On a masonry saw, one pin has to anchor the balance spring and let a locking bar turn. It is fixed to a steel lug 8 mm thick with a 12.5 mm hole. The lug's inboard face is the datum.

Next to that face turns the bar, 6 mm thick, which needs 0.4 mm of play on each side. Further inboard, 28.4 mm from the datum, a vertical M10 screw passes through the pin and pulls it upward with up to 800 N. The spring hooks on 10 mm inboard of the screw, so this pull acts 38.4 mm from the datum. The screw's head sits below and a nut above, and both need level seats. The head may reach no more than 20 mm below the pin's axis, because the saw is set down on the ground there.

The bar can also strike downward with an estimated 2.8 kN. It is wet and gritty. We build 1,000 a year.

Three steps on one axis, turned from free-cutting steel 11SMnPb30, because nothing is welded to it. An M12 end, 26 mm long, goes through the lug and takes a nut. The journal is 18 mm in diameter and 6.8 mm long, which is the bar plus its play. The body is 24 mm in diameter and keeps the bar in place.

The spring pulls 800 N at 38.4 mm, so the journal sees 31 N m at the lug, or 54 MPa. The nut clamps the journal's end face to the lug, which keeps this bending off the thread.

Two flats, 16 mm apart, seat the screw's head and the nut. They also put the head 8 mm below the axis instead of 12. With its own 6.4 mm it ends at 14.4 mm. The cross hole is 10.5 mm.

The flats are milled and the hole drilled after turning, then the pin is zinc plated.

CAD program (CadQuery, mm):

```python
"""Hinge pin. Origin: on the lug. The lock bar turns on its journal, and the tension screw passes through its flats."""

import cadquery as cq

SIDES = (-1, 1)
EDGE = 0.5  # chamfer on turned pieces
BAR_Y = 324
BAR_T = 6
BAR_PLAY = 0.4
LUG_Y = BAR_Y + BAR_T + BAR_PLAY
HINGE_D, HINGE_JOURNAL, HINGE_FLATS, HINGE_FLATS_L, HINGE_L, HINGE_THREAD = 24, 18, 16, 28, 39, 26
SPRING_Y = 292
TENSION_OFF = 10
TENSION_Y = SPRING_Y + TENSION_OFF


def make_hinge_blank():
    R, journal, step = HINGE_D / 2, HINGE_JOURNAL / 2, -BAR_T - 2 * BAR_PLAY
    stud = [(6, 0), (6, HINGE_THREAD - 1.3), (4.7, HINGE_THREAD), (0, HINGE_THREAD)]  # M12
    return (
        cq.Workplane("XZ")
        .polyline([(0, -HINGE_L), (R - EDGE, -HINGE_L), (R, EDGE - HINGE_L), (R, step), (journal, step), (journal, 0), *stud])
        .close()
        .revolve(360, (0, 0), (0, 1))
    )


R = HINGE_D / 2
flats = (
    cq.Workplane("XY", origin=(0, 0, -HINGE_L))
    .pushPoints([(side * (HINGE_FLATS + HINGE_D) / 2, 0) for side in SIDES])
    .rect(HINGE_D, HINGE_D)
    .extrude(HINGE_FLATS_L)
)
tension_hole = cq.Workplane("YZ", origin=(0, 0, TENSION_Y - LUG_Y)).circle(10.5 / 2).extrude(R, both=True)

result = make_hinge_blank().cut(flats).cut(tension_hole)
```
